- Weatherproof skin of a yard patrol robot; 150 a year. Datum: ground midway between the wheels, x left, y rearward, z up (mm).
- Tyres: Ø280 × 90 at x ±242, y ±190, z 140.
- It lowers over a frame 312 × 540, top at z 523, and seals on a foam-covered rim 340 × 760 at z 180. M6 fixings, in grommets that let the skin shift 3 mm each way: x ±200, y 0 and ±352.
- Camera supports, Ø20, pass through without touching: (±70, −169), (±70, −229), (0, −199). Sliding rubber grommets close the gaps round them. Camera foot: z 657.
- Hatch frames 372.4 × 332.4, R53, centred at z 365; front leans 9°, rear 11°.
- Roof, z 540: Ø22 devices at (±160, −298), (0, 205), (±50, 205), (−100, 205); tower on Ø9 sleeves at (±75, 117), (±75, 149), cables at (0, 128). An 8 mm PA6 plate glued under the roof, reaching x ±184 and y 72 to 290, carries the tower out to the walls.
- Antenna: Ø16 at (250, 128), z 441.
- Sensor windows 33 × 72 at (±243, −293, 438), facing 46° down; Ø14 sensors ahead at x ±87, z 628.
- 150 N push atop the 388 mm tower; rain, −10 to +40 °C.

The skin has to wrap four wheels and still close underneath on the rim. That inward return rules out a one-piece thermoforming, and 150 a year won't pay for an injection mould this size. I rotomould it in PA6 with a 5 mm wall, then rout the openings.

The wheel wells start at 146 mm radius, 6 mm clear of the tyre, and open outward by 2° so that the mould releases. The underside opening is 320 × 724, which passes the 312 mm frame with 4 mm each side. Around it a land is routed 1 mm deep, because a moulded face isn't flat enough for foam.

The deck rises to z 647, below the camera foot. Its five Ø30 holes leave 5 mm round each support, so the plastic can move without pushing the cameras. The tower's holes are Ø11, 1 mm free each way. Hatch openings leave 0.2 mm round the frames for glue.

CAD program (FreeCAD, mm):

```python
"""Shell."""

import math
import FreeCAD as App
import Part
from FreeCAD import Vector

AXLE_Y, AXLE_Z = 190, 140
WALL, POOL_R = 5, 3  # the melt rounds the inner corners
SKIRT_Z, TOP_Z, DECK_Z, LEDGE_Z, SHOULDER_Z = 184, 540, 647, 441, 525
CORE_X, SIDE_X, SIDE_LEAN = 200, 284, 2
NOSE_Y, NOSE_LEAN = -394, 9
EDGE_R, BLEND_R, LIP_R, DECK_R = 12, 24, 6, 8
WELL_X, WELL_R, DRAFT = 184, 146, 2  # the wells and the wings' notches open outward for the mould
SIDE_RECESS, SIDE_RECESS_DEPTH, SIDE_RECESS_SLOPE = [(-102, 304, 6), (148, 304, 6), (66, 380, 6), (-102, 320, 6)], 4, 45
BROW, BROW_ROOT = (-343, 487), (-256, 402)
WING = [(-378, 140), (362, 140), (362, 246, 55), (220, 340, 35), (290, LEDGE_Z, 25), (-80, LEDGE_Z, 60), (-205, SHOULDER_Z, 60),
        (-265, SHOULDER_Z, 70), (*BROW, 22), (*BROW_ROOT, 25), (-256, 328, 45), (-378, 252, 55)]
WING_DRAFTED = (2, 3, 9, 10)  # the sides of its two notches
TAIL = [(400, 120), (318, TOP_Z, EDGE_R + 1)]  # with a second hatch, for the electronics
DECK_FOOT, DECK_FOOT_Z = [(-122, -324), (122, -324), (100, 68), (-100, 68)], 524
DECK_TOP = [(-104, -311), (104, -311), (88, 64), (-88, 64)]
FLOOR_OPENING, RIM_LAND, RIM_SKIM = (320, 724, 10), (348, 770, 8), 1  # the underside is routed flat where the rim's foam meets it
PANEL_Z = 365
PANEL = (366, 326, 50)
PANEL_PLAY = 0.7
FRAME_RIM = 2.5
BOND_GAP = 0.2
DECK_SENSORS, DECK_SENSOR_D = [(-87, -19), (87, -19)], 14
PANE = (33, 72, 4)
PANE_X = 243
PANE_ALONG = 51
PANE_PLAY = 0.2
BUTTON_AT, BEACON_AT, BUTTON_HOLE = (160, -298), (-160, -298), 22.3  # IEC 60947-5-1 mounting hole
MAIN_SWITCH_AT, RESET_AT, RELEASE_AT, CHARGE_AT = (0, 205), (-50, 205), (50, 205), (-100, 205)
ANTENNA_AT = (250, 128)
ANTENNA_HOLE = 16.25
TOWER_Y = 135  # clear of the camera head as it turns, and with room behind the deck to undo the lowest screws of the tower's cover
TOWER_SCREWS, TOWER_WAY, TOWER_CABLE_D = [(x, y) for x in (-75, 75) for y in (-18, 14)], (0, -7), 34
TOWER_HOLE = 11
BRACKET_Y = 352
SHELL_SCREW_X = 200
DECK_HOLE = 30
PAN_Y = -199
FOOT_BOLTS = [(x, y) for x in (-70, 70) for y in (-30, 30)]  # the four outer camera supports, measured from the middle one
RIVET_NUT = {4: (6, 9, 1, 10), 6: (9, 13, 1.5, 14)}  # shank, head, head's height, length as set; only the shank's hole is cut here


def sin(angle):
    return math.sin(math.radians(angle))


def cos(angle):
    return math.cos(math.radians(angle))


def plane(at, x_dir, z_dir):
    """The placement of a plane with this origin, x direction and normal."""
    x_dir, z_dir = Vector(x_dir).normalize(), Vector(z_dir).normalize()
    return App.Placement(at, App.Rotation(x_dir, z_dir.cross(x_dir), z_dir, "ZXY"))


def level(z, way=1):
    """A level plane that looks up (1) or down (-1); x stays x."""
    return plane(Vector(0, 0, z), Vector(1, 0, 0), Vector(0, 0, way))


def across(x):
    """An upright plane that looks along x; its own x is y."""
    return plane(Vector(x, 0, 0), Vector(0, 1, 0), Vector(1, 0, 0))


def raised(base, distance):
    """A plane moved along its normal."""
    return base * App.Placement(Vector(0, 0, distance), App.Rotation())


def above(base):
    """A block that fills the space in front of a plane."""
    return Part.makeBox(1000, 1000, 1000, Vector(-500, -500, 0)).transformed(base.toMatrix())


def drawn_in(corners, inset, extra=None):
    """The corners of a polygon with its sides moved inward; extra holds a further inset for some sides."""
    extra = extra or {}
    count = len(corners)
    points = [Vector(corner[0], corner[1], 0) for corner in corners]
    lefts = []
    for k in range(count):
        along = points[(k + 1) % count] - points[k]
        lefts.append(Vector(-along.y, along.x, 0).normalize())
    moved = []
    for k, point in enumerate(points):
        a, b = lefts[k - 1], lefts[k]
        u, v = inset + extra.get((k - 1) % count, 0), inset + extra.get(k, 0)
        turn = a.cross(b).z
        x = point.x + (u * b.y - v * a.y) / turn
        y = point.y + (v * a.x - u * b.x) / turn
        moved.append((x, y, *[radius - math.copysign(1, turn) * inset for radius in corners[k][2:]]))
    return moved


def outline(corners, base):
    """A polygon; a corner's third number is its radius."""
    count = len(corners)
    points = [Vector(corner[0], corner[1], 0) for corner in corners]
    bends = []
    for k, point in enumerate(points):
        if len(corners[k]) > 2:
            radius = corners[k][2]
            back = (points[k - 1] - point).normalize()
            ahead = (points[(k + 1) % count] - point).normalize()
            half = back.getAngle(ahead) / 2
            reach = radius / math.tan(half)
            middle = (back + ahead).normalize() * (radius / math.sin(half) - radius)
            bend = [point + back * reach, point + middle, point + ahead * reach]
        else:
            bend = [point]
        bends.append([base.multVec(p) for p in bend])
    edges = []
    for k, bend in enumerate(bends):
        if len(bend) == 3:
            edges.append(Part.Arc(*bend).toShape())
        edges.append(Part.LineSegment(bend[-1], bends[(k + 1) % count][0]).toShape())
    return Part.Wire(edges)


def rounded(size, base, amount, at=(0, 0), inset=0):
    """A plate (width, height, corner radius) that rises from a plane by an amount."""
    x, y = size[0] / 2 - inset, size[1] / 2 - inset
    radius = max(size[2] - inset, 2)
    corners = [(at[0] + i * x, at[1] + j * y, radius) for i, j in ((-1, -1), (1, -1), (1, 1), (-1, 1))]
    return Part.Face(outline(corners, base)).extrude(base.Rotation.multVec(Vector(0, 0, amount)))


def holes(base, points, d, depth):
    """Cylinders that go down from a plane."""
    return [Part.makeCylinder(d / 2, depth, Vector(x, y, -depth)).transformed(base.toMatrix()) for x, y in points]


def middle_of(edge):
    return edge.valueAt((edge.FirstParameter + edge.LastParameter) / 2)


def new_edges(combined, *shapes):
    """The edges of a combined shape that lie on no edge of the shapes it was made from."""
    old = Part.Compound([edge for shape in shapes for edge in shape.Edges if not edge.Degenerated])
    return [edge for edge in combined.Edges
            if not edge.Degenerated and Part.Vertex(middle_of(edge)).distToShape(old)[0] > 1e-3]


def round_side(solid, radius):
    """Rounds the outermost face's edges, all but the lowest."""
    side = max(solid.Faces, key=lambda face: face.CenterOfMass.x)
    return solid.makeFillet(radius, sorted(side.Edges, key=lambda edge: edge.CenterOfMass.z)[1:])


def nose_y(z):
    return NOSE_Y + (z - SKIRT_Z) * sin(NOSE_LEAN) / cos(NOSE_LEAN)


BROW_WAY = (Vector(0, *BROW) - Vector(0, *BROW_ROOT)).normalize()
PANEL_PLANE = plane(Vector(0, nose_y(PANEL_Z), PANEL_Z), Vector(1, 0, 0), Vector(0, -cos(NOSE_LEAN), sin(NOSE_LEAN)))
TAIL_WAY = (Vector(0, *TAIL[1][:2]) - Vector(0, *TAIL[0])).normalize()
TAIL_PLANE = plane(Vector(0, *TAIL[0]) + TAIL_WAY * ((PANEL_Z - TAIL[0][1]) / TAIL_WAY.z), Vector(-1, 0, 0), TAIL_WAY.cross(Vector(1, 0, 0)))
HATCHES = [PANEL_PLANE, TAIL_PLANE]
FRAME_EDGE = PANEL_PLAY + FRAME_RIM
SIDE_PLANE = plane(Vector(SIDE_X, 0, SKIRT_Z), Vector(0, 1, 0), Vector(cos(SIDE_LEAN), 0, sin(SIDE_LEAN)))
PANE_PLANE = plane(Vector(0, *BROW_ROOT) + BROW_WAY * PANE_ALONG, Vector(1, 0, 0), Vector(1, 0, 0).cross(BROW_WAY))
DECK_FACE = plane(Vector(0, DECK_TOP[0][1], DECK_Z), Vector(1, 0, 0), Vector(0, DECK_FOOT_Z - DECK_Z, DECK_TOP[0][1] - DECK_FOOT[0][1]))
PANES, FRONT_DEVICES, REAR_DEVICES = [(-PANE_X, 0), (PANE_X, 0)], [BUTTON_AT, BEACON_AT], [MAIN_SWITCH_AT, RESET_AT, RELEASE_AT, CHARGE_AT]
DEVICES = FRONT_DEVICES + REAR_DEVICES
PILLARS = [(x, PAN_Y + y) for x, y in FOOT_BOLTS]
DECK_HOLES = PILLARS + [(0, PAN_Y)]
SHELL_SCREWS = [(i * SHELL_SCREW_X, j * BRACKET_Y) for i in (-1, 1) for j in (-1, 0, 1)]
ROOF_SCREWS, ROOF_WAY = [(x, TOWER_Y + y) for x, y in TOWER_SCREWS], (TOWER_WAY[0], TOWER_Y + TOWER_WAY[1])


def wing_outline(x, inset):
    """The wing's side view at a place across; the sides of its notches draw back from the core outward."""
    back = (x - CORE_X) * sin(DRAFT) / cos(DRAFT)
    return outline(drawn_in(WING, inset, {side: back for side in WING_DRAFTED}), across(x))


def shell_form(inset=0):
    """The shell as one solid; with inset, the room inside it."""
    profile = [(nose_y(120), 120), *TAIL, (nose_y(TOP_Z), TOP_Z, EDGE_R + 1)]
    core = Part.Face(outline(drawn_in(profile, inset), across(0))).extrude(Vector(CORE_X - inset, 0, 0))
    core = round_side(core, EDGE_R - inset)

    wing = Part.makeLoft([wing_outline(x, inset) for x in (CORE_X / 2, SIDE_X + 20)], True, True)
    wing = wing.cut(above(raised(SIDE_PLANE, -inset)))
    wing = round_side(wing, EDGE_R - inset)

    wells = []
    depth = SIDE_X - WELL_X + 20
    for y in (-AXLE_Y, AXLE_Y):
        well = Part.makeCone(WELL_R + inset, WELL_R + inset + depth * sin(DRAFT) / cos(DRAFT), depth)
        well = well.transformed((across(WELL_X - inset) * App.Placement(Vector(y, AXLE_Z, 0), App.Rotation())).toMatrix())
        rim = min((edge for edge in well.Edges if len(edge.Vertexes) == 1), key=lambda edge: edge.CenterOfMass.x)
        wells.append(well.makeFillet(max(LIP_R + inset, 1), [rim]))

    wider = inset * sin(SIDE_RECESS_SLOPE / 2) / cos(SIDE_RECESS_SLOPE / 2)
    flare = 2 * SIDE_RECESS_DEPTH * cos(SIDE_RECESS_SLOPE) / sin(SIDE_RECESS_SLOPE)
    corners = [(y, z - SKIRT_Z, r) for y, z, r in SIDE_RECESS]
    floor = outline(drawn_in(corners, -wider), raised(SIDE_PLANE, -SIDE_RECESS_DEPTH - inset))
    mouth = outline(drawn_in(corners, -wider - flare), raised(SIDE_PLANE, SIDE_RECESS_DEPTH - inset))
    recess = Part.makeLoft([floor, mouth], True, True)
    recess = recess.makeFillet(2 + inset, min(recess.Faces, key=lambda face: face.CenterOfMass.x).Edges)

    deck = Part.makeLoft([outline(drawn_in(DECK_FOOT, inset), level(DECK_FOOT_Z)),
                          outline(drawn_in(DECK_TOP, inset), level(DECK_Z - inset))], True, True)
    deck = deck.makeFillet(DECK_R - inset, [edge for edge in deck.Edges if edge.CenterOfMass.z > TOP_Z])

    form = core.fuse(wing).common(above(level(SKIRT_Z - BLEND_R)))
    seam = [edge for edge in new_edges(form, core, wing)
            if middle_of(edge).z > SKIRT_Z - BLEND_R + 1 and middle_of(edge).x > 1]
    form = form.makeFillet(BLEND_R + inset, seam)
    uncut = form.common(above(level(SKIRT_Z + inset)))
    form = uncut.cut(wells)
    arches = [edge for edge in new_edges(form, uncut, *wells)
              if middle_of(edge).x > PANE_X and middle_of(edge).z > SKIRT_Z + inset + 1]
    skirt = min(form.Faces, key=lambda face: face.CenterOfMass.z).Edges
    form = form.makeFillet(POOL_R if inset else LIP_R, [edge for edge in skirt + arches if middle_of(edge).x > 1])
    form = form.cut(recess)
    lower = form.fuse(form.mirror(Vector(0, 0, 0), Vector(1, 0, 0))).removeSplitter()
    form = lower.fuse(deck)
    return form.makeFillet(max(3 + inset, 1), new_edges(form, lower, deck))


def make_shell():
    shell = shell_form().cut(shell_form(WALL))
    through = WALL + 1.5
    # underside
    shell = shell.cut(rounded(FLOOR_OPENING, level(SKIRT_Z), through))
    shell = shell.cut(rounded(RIM_LAND, level(SKIRT_Z), RIM_SKIM))
    cuts = holes(level(SKIRT_Z, -1), SHELL_SCREWS, RIVET_NUT[6][0], through)
    # hatches
    for hatch in HATCHES:
        cuts.append(rounded(PANEL, raised(hatch, 1), -through - 1, inset=-FRAME_EDGE - BOND_GAP))
    # shoulder windows and deck sensors
    for at in PANES:
        cuts.append(rounded(PANE, raised(PANE_PLANE, 1), -through - 1, at, -PANE_PLAY))
    cuts += holes(raised(DECK_FACE, 1), DECK_SENSORS, DECK_SENSOR_D, through + 1)
    # top
    cuts += holes(level(DECK_Z), DECK_HOLES, DECK_HOLE, through)
    cuts += holes(level(TOP_Z), DEVICES, BUTTON_HOLE, through)
    cuts += holes(level(TOP_Z), ROOF_SCREWS, TOWER_HOLE, through)
    cuts += holes(level(TOP_Z), [ROOF_WAY], TOWER_CABLE_D, through)
    cuts += holes(level(LEDGE_Z), [ANTENNA_AT], ANTENNA_HOLE, through)
    return shell.cut(cuts)


result = make_shell()
Part.show(result)
```
